Once a month the cleaners take a coarse filter of 738 × 420 × 15 mm off the back of an air shower's intake grille and wash it; we need the long side of its frame, 500 a year. It joins the short sides at 45° corners, holds the edge of a polyester fleece, and must leave the grille's slots free, a field of 672 × 360 mm about the filter's middle. Two turn clips, 200 mm either side of the bar's middle, pivot 8 mm outside it and reach 14 mm over it at 15 mm above the grille, and the air pushes the filter against the clips with up to 80 Pa.

This frame gets wet every month and is handled each time, so it should be light and must not rust. I saw it from 6063 aluminium channel, mitre the ends at 45° and anodise it.

The channel is 15 mm deep with 15 mm legs and a 1 mm wall. The depth fills the height under the clips, so the filter doesn't rattle. The legs face inward and hold the fleece from both sides. The clips reach 14 mm over the frame, so their tips still bear on metal.

With these legs the frame stays clear over 708 × 390 mm, more than the field of slots, so none is covered.

The air's push on one long side is 80 × 0.738 × 0.21 = 12 N, or 0.017 N/mm. Between clips 400 mm apart the bar, with some 1,650 mm⁴, bends by about 0.05 mm, so a 1 mm wall is enough.

CAD program (OpenSCAD, mm):

```openscad
// Prefilter long bar.

$fn = 96;

PRE_L = 738;
PRE_D = 15;
PRE_RIM = 15;
PRE_T = 1;

eps = 0.01;

// A channel along x, mitred at both ends; its back is the long side, at y = 0.
module mitred_channel(length, width, legs, wall) {
    difference() {
        linear_extrude(width)
            polygon([
                [-length / 2, 0],
                [length / 2, 0],
                [length / 2 - legs, legs],
                [-length / 2 + legs, legs]
            ]);
        // the space between the legs, open at the front and both ends
        translate([-length / 2 - eps, wall, wall])
            cube([length + 2 * eps, legs - wall + eps, width - 2 * wall]);
    }
}

mitred_channel(PRE_L, PRE_D, PRE_RIM, PRE_T);
```
